This rod links the piston of a small gripper to its two jaws, and moves 1.92 mm under up to 63 N pushing and 53 N pulling. Heights count from the floor of the piston's pilot bore, which is 4 H7 and 2.5 deep with an M3 thread 5.8 deep below it. With the piston down, the rod passes a 4 mm bush from 4.4 to 8.4, then a rubber seal, then a 4 H7 guide that ends at 13.5 in the floor of a slot 6.1 wide; it can go in from the slot's side. At 18.3 a hardened 2.02 mm cross pin, held in the rod, drives two jaw arms that lie side by side, each 1.4 thick and reaching 3.1 below the pin; a knock on a jaw can push the rod sideways there with 190 N, or pull it with 335 N when the jaws are open. We need 3,000 a year, for unoiled air.

Unoiled air can carry damp, and the seal needs a surface that stays smooth, so the rod is stainless 303, turned and then ground to 3.97 along the shank. The same ground surface centres the piston in its pilot bore, and a short taper leads it through the seal.

Because it enters from the slot, the head can be wider than the shank. At 5.8 it passes the 6.1 slot and leaves room for a 3.1 slot of its own: two arms of 1.4 and three gaps of 0.1. The slot's floor lies 3.4 under the pin, below the arms' reach. The head starts at 13.8, so it stays 0.3 off the housing.

The pin hole is reamed 2 mm, tight on the 2.02 pin. The M3 stud is 5 long with a relief of 2.3 at its root, where the 335 N pull makes 81 MPa. The sideways push bends the shank to 190 x 5.1 / 6.1 = 160 MPa, under its yield.

The model, in FreeCAD:

```python
"""Rod."""

import math
import FreeCAD as App
import Part
from FreeCAD import Vector

M3 = (3, 0.5, 2.5)
LEAD = 0.3  # lead-in chamfers and broken edges
SMALL_LEAD = 0.2  # the same at the mouth of the head's slot
BODY_L = 38.6
PIVOT_X, PIVOT_Z = 5, BODY_L - 2.8
BORE_END = 20
CLIP_Z = 1.5
ROD_SIZE = 4  # of bush, seal and the piston's pilot bore
CLIP_T = 1
PIN_HOLE = 2
JAW_LEAN, JAW_SWING = 7, 20  # inward when closed, and its whole travel
ARM_T = 1.4
ARM_GAP = 0.1  # between the two arms, and from each to the rod
FORK_SLOPE = 28  # the fork points down, which lengthens the lever to 5.6 with the jaws parallel
CLOSED_SLOPE = FORK_SLOPE + JAW_LEAN
FORK_OFFSET = PIVOT_X * math.sin(math.radians(CLOSED_SLOPE - JAW_SWING))  # open, the drive pin lies level with the pivots
STROKE = round(  # the drive pin under the pivots, with the jaws closed
    (PIVOT_X * math.sin(math.radians(CLOSED_SLOPE)) - FORK_OFFSET) / math.cos(math.radians(CLOSED_SLOPE)), 2)
DRIVE_Z = PIVOT_Z - STROKE
PLUG_Z, PLUG_L = CLIP_Z + CLIP_T, 4
PISTON_Z = PLUG_Z + PLUG_L
PISTON_L = BORE_END - PISTON_Z - STROKE
PILOT_L = 2.5  # a bore of 4 H7 centres it on the rod's ground shank
ROD_Z = PISTON_Z + PISTON_L - PILOT_L
ROD_D, ROD_RAMP = ROD_SIZE - 0.03, (0.15, 0.5)  # ground to Ra 0.2
STUD_L, RELIEF_D, RELIEF_W = 5, 2.3, 1.3
ROD_PIN_Z = DRIVE_Z - ROD_Z
HEAD_D, HEAD_BOTTOM, HEAD_TOP = 5.8, ROD_PIN_Z - 4.5, ROD_PIN_Z + 2.3
HEAD_SLOT_W, HEAD_SLOT_FLOOR = 2 * ARM_T + 3 * ARM_GAP, ROD_PIN_Z - 3.4


def half_section(points):
    """The (radius, z) outline of a round piece or bore, to revolve about z."""
    corners = [Vector(r, 0, z) for r, z in points]
    return Part.Face(Part.makePolygon(corners + corners[:1]))


stud, rod, head = M3[0] / 2, ROD_D / 2, HEAD_D / 2
part = half_section([
    (0, -STUD_L), (RELIEF_D / 2, -STUD_L), (stud, -STUD_L + stud - RELIEF_D / 2), (stud, -RELIEF_W), (RELIEF_D / 2, -RELIEF_W), (RELIEF_D / 2, 0),
    (rod - ROD_RAMP[0], 0), (rod, ROD_RAMP[1]), (rod, HEAD_BOTTOM),
    (head, HEAD_BOTTOM), (head, HEAD_TOP - LEAD), (head - LEAD, HEAD_TOP), (0, HEAD_TOP)]).revolve(Vector(0, 0, 0), Vector(0, 0, 1), 360)

# slot for both arms, with a lead-in
side = HEAD_SLOT_W / 2
corners = [Vector(-HEAD_D, y, z) for y, z in [
    (-side, HEAD_SLOT_FLOOR), (side, HEAD_SLOT_FLOOR), (side, HEAD_TOP - SMALL_LEAD),
    (side + SMALL_LEAD, HEAD_TOP), (-side - SMALL_LEAD, HEAD_TOP), (-side, HEAD_TOP - SMALL_LEAD)]]
slot = Part.Face(Part.makePolygon(corners + corners[:1])).extrude(Vector(2 * HEAD_D, 0, 0))
part = part.cut(slot)

# pin hole, countersunk on the -y side
hole = Part.makeCylinder(PIN_HOLE / 2, 2 * HEAD_D, Vector(0, -HEAD_D, ROD_PIN_Z), Vector(0, 1, 0))
countersink = Part.makeCone(
    PIN_HOLE / 2 + 2 * LEAD, PIN_HOLE / 2, 2 * LEAD, Vector(0, -head - LEAD, ROD_PIN_Z), Vector(0, 1, 0))
part = part.cut(hole).cut(countersink)

result = part
Part.show(result)
```
